A rocking tray hangs between two fixed housings, and one of these pins carries it at each end. All distances are from the housing's inner face.

- Housing: reamed 10 mm bore, 23 mm long, open at the outer end. The pin must not turn or creep out.
- An M5 × 10 screw enters from outside through a cover and washer, 2.7 mm thick together, which rest on the bore's outer end.
- Plain bush in the tray's carrier: bore 6 mm, 4 mm long, its flange face 21 mm inboard. The carrier needs 1 mm of end float each way.
- Motion: 25° each way, 25 times a minute.
- Load: up to 500 N across the pin at the bush, rarely; under 20 N at work.
- Drips of ethanol or dilute bleach may reach it.
- 4,000 a year.

Stainless 303 turns freely and stands the wiping fluids. The pin is one turned piece with a shank, a collar and a journal.

The shank is 10.02 mm, a light press in the bore. It is 22.5 mm long, so it ends 0.5 mm short of the bore's end, and the cover's screw can pull the collar tight against the housing. An undercut, 9.6 mm across and 1.1 mm wide, lets the collar sit flat. The M5 thread is 10 mm deep; the screw uses about 7.

The 12 mm collar stands 20 mm inboard and leaves 1 mm to the bush's flange. The journal is 5.95 mm for a 6 mm bush, and 6.5 mm long, so it still fills the bush when the carrier floats away.

With the bush at its furthest, the undercut sees 500 × 25 / 87 = about 145 MPa, and the journal's root 500 × 4 / 20.7 = 97 MPa. The steel yields near 240.

The part in OpenSCAD (millimetres):

```openscad
// Pivot pin. A light press fit; the cover's screw draws the collar against the housing, and holds it there.

$fn = 96;

END_T = 25.5;
REBATE_DEEP = 2.5;
SEAT = END_T - REBATE_DEEP;
M5_CORE = 4.2;
EAR_GAP = 22;
PIVOT_SHANK = 10.02;
PIVOT_SHANK_L = SEAT - 0.5;
PIVOT_COLLAR_D = 12;
PIVOT_COLLAR = EAR_GAP - 2;
PIVOT_D = 5.95;
PIVOT_L = 6.5;
PIVOT_TAP = 10;
PIVOT_DRILL = 13;
PIVOT_CHAMFER = 0.5;
UNDERCUT_D = 9.6;
UNDERCUT_W = 1.1;
eps = 0.01;

// A blind hole down from z = 0, with the drill's point.
module drilled(d, depth) {
    rotate_extrude()
        polygon([
            [0, eps],
            [0, -depth - d / 2 / tan(59)],
            [d / 2, -depth],
            [d / 2, eps]
        ]);
}

// The turned outside, from the pivot's end up to the shank's.
module turned() {
    bottom = -PIVOT_COLLAR - PIVOT_L;
    rotate_extrude()
        polygon([
            [0, bottom],
            [PIVOT_D / 2 - PIVOT_CHAMFER, bottom],
            [PIVOT_D / 2, bottom + PIVOT_CHAMFER],
            [PIVOT_D / 2, -PIVOT_COLLAR],
            [PIVOT_COLLAR_D / 2, -PIVOT_COLLAR],
            [PIVOT_COLLAR_D / 2, 0],
            [UNDERCUT_D / 2, 0],
            [UNDERCUT_D / 2, UNDERCUT_W],
            [PIVOT_SHANK / 2, UNDERCUT_W],
            [PIVOT_SHANK / 2, PIVOT_SHANK_L - PIVOT_CHAMFER],
            [PIVOT_SHANK / 2 - PIVOT_CHAMFER, PIVOT_SHANK_L],
            [0, PIVOT_SHANK_L]
        ]);
}

difference() {
    turned();
    translate([0, 0, PIVOT_SHANK_L]) {
        translate([0, 0, -PIVOT_TAP])
            cylinder(d = 5, h = PIVOT_TAP + eps);  // M5, for the cover's screw
        drilled(M5_CORE, PIVOT_DRILL);
    }
}
```
